In an X-ray gantry a curved beam is guided sideways by four small rollers, each on a steel block screwed to a side plate. This piece lies between block and plate and sets how closely the roller meets its track; the nominal gap to fill is 1 mm, and the fitter adjusts it in fine steps. The block's foot is 22 x 50 mm. Its two M6 screws pass through, 11 mm from the long edge and 16 mm either side of the middle. A roller presses towards the plate with about 1 kN when the beam lies flat, and its middle is 7 mm outside one long edge of the foot. The yearly need is 320, plus spares in other thicknesses.

Thickness is the only thing this piece contributes, so nothing may alter it later. Stainless 304 sheet needs no plating, which would add to the thickness, and it does not rust between the two clamped faces. Sheet also comes in many gauges, so a set of thicknesses can be laser-cut from one drawing without a tool.

The outline copies the block's foot, 22 x 50 mm, so the block is supported right to its edges. The 1 kN load acts 18 mm from the foot's middle, so it adds about 5.4 MPa at the edge by the roller: 0.9 MPa from the push and 4.5 MPa from its lever. That is little for 304, which yields at about 200 MPa. The opposite edge is relieved by 3.6 MPa, but the two M6 screws, at some 9 kN each, clamp the foot with about 16 MPa and keep it shut. Corners have a 1 mm radius for the fitter's fingers. Two 6.6 mm holes clear the M6 screws. The nominal piece is 1 mm thick, which lets the fitter go thinner as well as thicker.

The part in build123d (millimetres):

```python
"""Roller shim."""

import math
from build123d import *

def grid(us, vs):
    return [(u, v) for u in us for v in vs]


def pair(size):
    return (-size, size)


CLEAR = {3: 3.4, 4: 4.5, 5: 5.5, 6: 6.6, 8: 9, 10: 11, 12: 13.5}
SIDE_SHIM_T = 1
SIDE_BLOCK, SIDE_SCREWS = ((-22, 0), pair(25), (SIDE_SHIM_T, 24)), grid([-11], pair(16))
HIGH = (Align.CENTER, Align.CENTER, Align.MAX)
FACING = {"+Z": Rot(0, 0, 0), "-Z": Rot(180, 0, 0), "+X": Rot(0, 90, 0), "-X": Rot(0, -90, 0), "+Y": Rot(-90, 0, 0), "-Y": Rot(90, 0, 0)}


def at(way, level, spots):
    """Places on the face at this level that looks this way; a spot gives the two other coordinates."""
    k = "XYZ".index(way[1])
    return [Pos(*spot[:k], level, *spot[k:]) * FACING[way] for spot in spots]


def outline(corners, inset=0):
    """The face within corners (u, v) or (u, v, radius), its sides moved in by inset."""
    points = [Vector(c[:2]) for c in corners]
    if sum(a.cross(b).Z for a, b in zip(points, points[1:] + points[:1])) < 0:
        return outline(corners[::-1], inset)
    turns = []
    for k, (point, corner) in enumerate(zip(points, corners)):
        come, go = (point - points[k - 1]).normalized(), (points[(k + 1) % len(points)] - point).normalized()
        half = math.atan2(come.cross(go).Z, come.dot(go)) / 2
        inward = Vector(0, 0, 1).cross(come + go).normalized()
        tip = point + inward * (inset / math.cos(half))
        radius = corner[2] - math.copysign(1, half) * inset if len(corner) > 2 and corner[2] else 0
        reach, sag = radius * abs(math.tan(half)), math.copysign(radius / math.cos(half) - radius, half)
        turns.append((tip - come * reach, tip + inward * sag, tip + go * reach) if radius > 0 else (tip,))
    edges = []
    for last, turn in zip(turns[-1:] + turns, turns):
        if (turn[0] - last[-1]).length > 1e-6:
            edges.append(Edge.make_line(last[-1], turn[0]))
        if len(turn) > 1:
            edges.append(Edge.make_three_point_arc(*turn))
    return Face(Wire(edges))


def oblong(us, vs, radius=0):
    return [(us[0], vs[0], radius), (us[1], vs[0], radius), (us[1], vs[1], radius), (us[0], vs[1], radius)]


def patch(us, vs, radius=0):
    return outline(oblong(us, vs, radius))


def drill(places, diameter, depth):
    with Locations(*places):
        Cylinder(diameter / 2, depth, align=HIGH, mode=Mode.SUBTRACT)


with BuildPart() as plate:
    extrude(patch(*SIDE_BLOCK[:2], 1), amount=SIDE_SHIM_T)
    drill(at("-Z", 0, SIDE_SCREWS), CLEAR[6], SIDE_SHIM_T)

result = plate.part
```
